Please design the floor of a slide-in lithium battery pack, 1,000 a year. Datum: y aft from the pack's front face, x from its centreline, z up from the rails' floor.

The floor's edges run in two rail slots, 2.05 mm high from z = 0 and reaching x = ±39.95. The rails' lips come in to x = ±38.3. On the way in, the front edge rides up a latch whose ramp rises to z = 2.8.

A case closes the pack for good. It is 76 mm wide and 191 mm long outside, with 1.5 mm walls and corners of 7.5 mm in front and 18 mm at the tail.

A plug pokes through the case's front wall. Its flange, 41 mm wide, stands at y = 1.75 to 3.75 and z = 3.1 to 15.1; the plug's body behind it is 34 mm wide and soldered to a board. Allow 50 N of mating force, pushing aft. The cells lie on the floor from y = 19. The pack must resist fire.

Cells and fire settle the material: flame-retardant PC-ABS, moulded, so that floor, lip and ribs come as one piece.

The plate is 1.8 mm thick, which leaves 0.25 mm in the rail slots. It reaches x = ±39.7, so 1.4 mm of each edge lies under the rail's lip. A lip 2 mm high and just over 1 mm thick runs 0.1 mm inside the case's wall and places the case for welding. It stops at the plug.

The mating force would otherwise load the plug's solder joints. Two ribs stand right behind the flange at x = ±18.75, outside the plug's body. Each takes 25 N about 7 mm above the plate. With a root 8.5 mm long and 1.4 mm thick that makes some 11 MPa. They slope to 1.5 mm at the top, where little load is left.

The front edge is bevelled below, 2 mm long and 0.8 mm high, so that it climbs the latch and doesn't butt against it.

CAD program (build123d, mm):

```python
"""Battery base. Its edges run in the rails; its lip locates the case for welding; two ribs back the plug's flange.
Here the pack's front face lies at y = -31 and the rails' floor at z = 2.5."""

import math
from build123d import *

STACK_BOSS = 4
DRAFT = 1
SHUT_OFF = 3
PACK_YS = (-31, 160)
PACK_HALF = 38
PACK_WALL = 1.5
PACK_RS = (7.5, 18)
RAIL_T = 2.5
PACK_BASE_T = 1.8
PACK_FLANGE = 39.7
PACK_FLOOR = RAIL_T + PACK_BASE_T
PLUG_W = 34
PLUG_H = 12
PLUG_FLANGE, PLUG_RIB = (41, 2), (1.2, 8.5)            # the flange stands between the case's wall and two ribs of the base, which take the mating force
BOARD_T = 1.6
PLUG_Z = STACK_BOSS + BOARD_T + PLUG_H / 2


def tan(degrees):
    return math.tan(math.radians(degrees))


def block(half, y0, y1, z0, z1, r, draft=0.0, x=0):
    """A block with round corners that stands on z0 and narrows by its draft toward z1."""
    with BuildPart() as part:
        for z, less in ((z0, 0), (z1, abs(z1 - z0) * tan(draft))):
            with BuildSketch(Plane.XY.offset(z)):
                with Locations((x, (y0 + y1) / 2)):
                    RectangleRounded(2 * (half - less), y1 - y0 - 2 * less, r - less) if r else Rectangle(2 * (half - less), y1 - y0 - 2 * less)
        loft(ruled=True)
    return part.part


def both_sides(half):
    return half + [(-x, y) for x, y in reversed(half)]


def pack_block(half, inset, z0, z1, draft):
    """The pack's plan, round at the tail, drawn in by inset; it narrows from z0 to z1."""
    with BuildPart() as part:
        for z, less in ((z0, inset), (z1, inset + abs(z1 - z0) * tan(draft))):
            with BuildSketch(Plane.XY.offset(z)) as plan:
                Polygon(both_sides([(half - less, PACK_YS[0] + less), (half - less, PACK_YS[1] - less)]), align=None)
                for end, r in zip((0, -1), PACK_RS):
                    fillet(plan.vertices().group_by(Axis.Y)[end], r - less)
        loft(ruled=True)
    return part.part


def plug_notch(width=PLUG_W, lean=SHUT_OFF):
    top = PLUG_Z + PLUG_H / 2 + 0.15
    return block(width / 2 + 0.2 + (top - PACK_FLOOR) * tan(lean), PACK_YS[0] - 3, PACK_YS[0] + 5, PACK_FLOOR, top, 0, lean)


PLUG_FLANGE_YS = (PACK_YS[0] + PACK_WALL + 0.25, PACK_YS[0] + PACK_WALL + 0.25 + PLUG_FLANGE[1])

thick, long = PLUG_RIB
front, top = PLUG_FLANGE_YS[1] + 0.05, PLUG_Z + PLUG_H / 2
with BuildPart() as ribs:
    for side in (1, -1):
        add(block(thick / 2 + 0.1, front - 0.1, front + long, PACK_FLOOR, top, 0, 0.6, side * (PLUG_W + PLUG_FLANGE[0]) / 4))
    split(bisect_by=Plane((0, front + long, PACK_FLOOR + 1), z_dir=(0, PACK_FLOOR + 1 - top, 1.5 - long)))
lip = PACK_WALL + 0.1
with BuildPart() as base:
    add(pack_block(PACK_FLANGE, 0, PACK_FLOOR, RAIL_T, DRAFT))
    add(pack_block(PACK_HALF, lip, PACK_FLOOR, PACK_FLOOR + 2, 2))
    add([pack_block(PACK_HALF, lip + 1.15, PACK_FLOOR + 2, PACK_FLOOR, DRAFT), plug_notch(PLUG_FLANGE[0], DRAFT)], mode=Mode.SUBTRACT)
    add(ribs.part)
    with BuildSketch(Plane.YZ):   # the nose rides up onto the latch and the rails
        Polygon((PACK_YS[0], RAIL_T), (PACK_YS[0] + 2, RAIL_T), (PACK_YS[0], RAIL_T + 0.8), align=None)
    extrude(amount=PACK_FLANGE, both=True, mode=Mode.SUBTRACT)

result = base.part
```
